Cut sheets with loose parts are stored on a wheeled cart. This is the cart's top surface, under the ribs that the sheets lie on.

- Frame below: a rim of 100 mm wide tubes, 3160 x 1800 mm outside, and four cross joists 50 mm wide at ±305 and ±915 mm from the middle
- On top: ten upright ribs, 6 x 85 mm and 1780 mm long, across the cart at 325.5 mm pitch. They carry 3000 kg, spread evenly.
- Small parts and slag that fall between the ribs must stay on the cart.
- The frame must keep square when pulled from one corner.
- It may not stand out past the rim.
- Mass counts, as the cart is moved by chain: under 150 kg
- 60 a year

The first question is whether this sheet carries the load. It doesn't have to: each rib reaches over both side tubes and spans the 1600 mm between them. With 300 kg on it, a rib sees 2943 x 1600 / 8 / 7225 = 81 MPa by itself. Over the rim the deck is only squeezed. Between the joists, to which it is welded too, it bends as the loaded ribs sag. Even if it passed their whole load of 2943 / 1600 = 1.84 N/mm on to the joists, 560 mm apart in the clear, the worst bay has ribs 402 and 76 mm from one joist and would see 1.84 x (402 + 76) / 560 x 158 / 1.5 = 165 MPa, under the 235 MPa at which S235 yields.

So 3 mm is enough. It catches what falls, and welded all round it braces the frame against going out of square. It weighs 3.15 x 1.79 x 0.003 x 7850 = 133 kg; 4 mm would exceed the limit.

The deck measures 3150 x 1790 mm, 5 mm inside the rim on every side, which leaves room for the fillet weld. The rim tubes' corners are rounded to 6 mm, so the weld runs onto the rounding, not onto a flat ledge. It has no holes, so nothing drops through. It is laser cut from S235 in one piece, with 3 mm corners, and painted with the cart.

The part in FreeCAD (millimetres):

```python
"""High deck."""

import FreeCAD as App
import Part
from FreeCAD import Vector

DECK_T = 3
HIGH_L = 3160
HIGH_W = 1800
DECK_INSET = 5  # room for the weld round a deck

length = HIGH_L - 2 * DECK_INSET
width = HIGH_W - 2 * DECK_INSET
t = DECK_T
corner = 3

deck = Part.makeBox(length, width, t, Vector(-length / 2, -width / 2, -t / 2))
upright = [
    e for e in deck.Edges
    if e.BoundBox.XLength < 0.01 and e.BoundBox.YLength < 0.01
]
result = deck.makeFillet(corner, upright)

Part.show(result)
```
